- Joins a drone's outer arm tube to its folding hinge, and completes the thread that locks it.
- Take x along the tube, toward the motor. The vertical M5 pivot is at x = 0, y = 23.
- Tube: carbon fibre, 30 mm outside and 28 mm inside, starting at x = 5. It has a 3.05 mm index hole at x = 38, facing +y, which must set the motor upright.
- Fixed half: a round-bottomed slot, open toward +y, 34.2 mm wide at y = 0 and 34.7 mm at the pivot, with pivot lugs above and below. Its shell fills the thread's circle up to y = 6. The shell's thread groove, carried on round to +y, is centred there at x = 6.5 and every 6 mm on; its floor is 1.6 mm wide, and each flank leans 30 degrees.
- Nut: right-hand thread 42 x 6 mm, 1.4 mm deep, from x = 7 to 29, then a cone from 39.2 to 36.6 mm at x = 46. Its bore is 35.2 mm at x = 56 and narrows to 34.6 mm at x = 66.
- Two 3.4 mm wires and one of 2.4 mm pass through.
- 111 N upward at x = 372.5; folds by 111 degrees.
- Outdoors and wet. 18,000 needed yearly.

The tube needs a long grip, and thin carbon should not be threaded or clamped hard here. A moulded PA6-GF30 bush, 34 mm outside, is bonded over 61 mm of it. In the middle of that length the moment is 37 N m, and 6 x 37,000 / (30 x 61²) gives a peak pressure of only 2 MPa.

The bore starts at 30.2 mm and widens toward its mouth, so that its core draws and glue has room. Three lands keep the tube central in the glue. A hole for a 3 mm dowel is drilled through the +y side at x = 38, beyond the thread, and the dowel fixes the motor's angle.

On the +y side, a pad supplies the missing part of the thread and cone; the groove runs right through it. The knuckle is 13.6 mm across and 34.2 mm high, which leaves it 0.3 mm of play between the lugs at its edge nearest the tube, where the slot is 34.5 mm wide, with a rib to the bush. The wires leave through a 28 mm opening.

The part in FreeCAD (millimetres):

```python
"""Tube socket."""

import math
import FreeCAD as App
import Part
from FreeCAD import Vector

PIVOT_V = 23
CORE_DRAFT = math.tan(math.radians(0.6))
KNUCKLE_R = 6.8
PIVOT_HOLE = 5.2
SOCKET_START, TUBE_START, BUTT_X, THREAD_END, CONE_END, PAD_END, SOCKET_END = -4, 5, 7, 29, 46, 56, 66
THREAD_D, THREAD_PITCH, THREAD_DEPTH, THREAD_FLANK, GROOVE_FLOOR = 42, 6, 1.4, 30, 1.6
GROOVE_X = BUTT_X - 0.5
CONE_D = (THREAD_D - 2 * THREAD_DEPTH, 36.6)  # once the nut's cone touches, 3 mm of further travel closes this one by 0.46
SOCKET_D, SOCKET_SEAT, HORN_Y = 34, 17.1, 6
TUBE_D = 30
TUBE_BORE = 28
INDEX_X = 38
INDEX_PIN = (3, 6)
SOCKET_LANDS = (0, 120, 240)
ORIGIN, X_AXIS = Vector(0, 0, 0), Vector(1, 0, 0)


def rectangle(x0, x1, y0, y1):
    return [(x0, y0), (x1, y0), (x1, y1), (x0, y1)]


def inset(points, by):
    """An anticlockwise polygon with every side moved inward."""
    corners = [Vector(x, y, 0) for x, y in points]
    inward = [Vector(0, 0, 1).cross(b - a).normalize() for a, b in zip(corners, corners[1:] + corners[:1])]
    moved = [c + (m + n) * (by / (1 + m.dot(n))) for c, m, n in zip(corners, inward[-1:] + inward, inward)]
    return [(p.x, p.y) for p in moved]


def polygon_face(corners):
    return Part.Face(Part.makePolygon(corners + corners[:1]))


def polyhedron(*rings):
    """A solid with flat sides through rings of corners."""
    sides = [[a[k - 1], a[k], b[k], b[k - 1]] for a, b in zip(rings, rings[1:]) for k in range(len(a))]
    return Part.makeSolid(Part.makeShell([polygon_face(corners) for corners in (rings[0], *sides, rings[-1])]))


def parted(points, half, draft=CORE_DRAFT):
    """A polygon extruded to both sides of a parting line."""
    ends = inset(points, draft * half)
    return polyhedron(*[[Vector(x, y, z) for x, y in ring] for z, ring in ((-half, ends), (0, points), (half, ends))])


def turned(*profile):
    """A solid of revolution about x from (radius, place along the axis) points."""
    return polygon_face([Vector(s, r, 0) for r, s in profile]).revolve(ORIGIN, X_AXIS, 360)


def pin(at, way, d, length, draft=0.0):
    """A round pin or hole of diameter d at its start, narrowing along way."""
    if draft:
        return Part.makeCone(d / 2, d / 2 - draft * length, length, at, way)
    return Part.makeCylinder(d / 2, length, at, way)


ALONG_X = App.Placement(ORIGIN, App.Rotation(Vector(1, 1, 1), 120))  # sections in (y, z), stacked along x


def thread_body(start, *tail):
    """The sleeve thread's blank and the cone beyond it, about x."""
    r = THREAD_D / 2
    return turned((0, start), (r, start), (r, THREAD_END - 1.5), (CONE_D[0] / 2, THREAD_END), (CONE_D[1] / 2, CONE_END), *tail)


def helical_groove(floor_r, floor_w, open_r, first, last, pitch=THREAD_PITCH, flank=THREAD_FLANK):
    """A length of a thread's right-hand groove about z, between two angles; its height is 0 at angle 0."""
    floor, mouth = floor_w / 2, floor_w / 2 + abs(open_r - floor_r) * math.tan(math.radians(flank))
    corners = [Vector(floor_r, 0, -floor), Vector(open_r, 0, -mouth), Vector(open_r, 0, mouth), Vector(floor_r, 0, floor)]
    section = Part.makePolygon(corners + corners[:1])
    helix = Part.makeHelix(pitch, pitch * (last - first) / 360, floor_r)
    groove = Part.Wire(helix.Edges).makePipeShell([section], True, True)
    place = App.Placement(Vector(0, 0, pitch * first / 360), App.Rotation(Vector(0, 0, 1), first))
    return groove.transformed(place.toMatrix())


def thread_grooves(first, last, turns):
    """The groove of the hinge's thread, between two angles from +y about x."""
    groove = helical_groove(THREAD_D / 2 - THREAD_DEPTH, GROOVE_FLOOR, THREAD_D / 2 + 0.5, first, last)
    groove = groove.transformed(ALONG_X.toMatrix())
    return [groove.translated(Vector(GROOVE_X + turn * THREAD_PITCH, 0, 0)) for turn in turns]


def tube_socket_moulding():
    """The hinge's moving half: a bush on the tube, with the rest of the thread and the knuckle."""
    r, seat, half = SOCKET_D / 2, TUBE_D / 2 + 0.05, SOCKET_D / 2 - 0.3
    bore = seat + 0.05
    mouth = bore + 0.9 * CORE_DRAFT * (SOCKET_END - TUBE_START)
    pivot = Vector(0, PIVOT_V, 0)

    pad = thread_body(BUTT_X, (r - 0.3, PAD_END), (0, PAD_END))
    for groove in thread_grooves(-70, 70, range(4)):
        pad = pad.cut(groove)
    pad = pad.common(Part.makeBox(SOCKET_END, THREAD_D - HORN_Y - 0.3, 2 * half, Vector(0, HORN_Y + 0.3, -half)))

    socket = turned((0, SOCKET_START), (r - 0.6, SOCKET_START), (r, 0), (r, SOCKET_END - 5), (r - 0.5, SOCKET_END), (0, SOCKET_END))
    socket = socket.fuse(pad)
    for side in (1, -1):
        socket = socket.fuse(pin(pivot, Vector(0, 0, side), 2 * KNUCKLE_R, SOCKET_SEAT, CORE_DRAFT))
    socket = socket.fuse(parted(rectangle(-3, 3, 5, PIVOT_V), 15.5)).removeSplitter()
    socket = socket.cut(turned((0, SOCKET_START), (TUBE_BORE / 2 + 0.5, SOCKET_START), (TUBE_BORE / 2, TUBE_START), (bore, TUBE_START), (mouth, SOCKET_END), (0, SOCKET_END)))
    land = polyhedron(*[[Vector(x, y, z) for y, z in rectangle(seat, r - 0.8, -half_w, half_w)] for x, half_w in ((TUBE_START, 1.8), (SOCKET_END - 3, 1))])
    for angle in SOCKET_LANDS:
        socket = socket.fuse(land.rotated(ORIGIN, X_AXIS, angle))
    socket = socket.removeSplitter()
    for side in (1, -1):
        socket = socket.cut(pin(pivot, Vector(0, 0, side), PIVOT_HOLE, SOCKET_SEAT, -CORE_DRAFT))
    return socket


socket = tube_socket_moulding()
socket = socket.cut(pin(Vector(INDEX_X, 0, 0), Vector(0, 1, 0), INDEX_PIN[0] + 0.03, THREAD_D))

result = socket.removeSplitter()
Part.show(result)
```
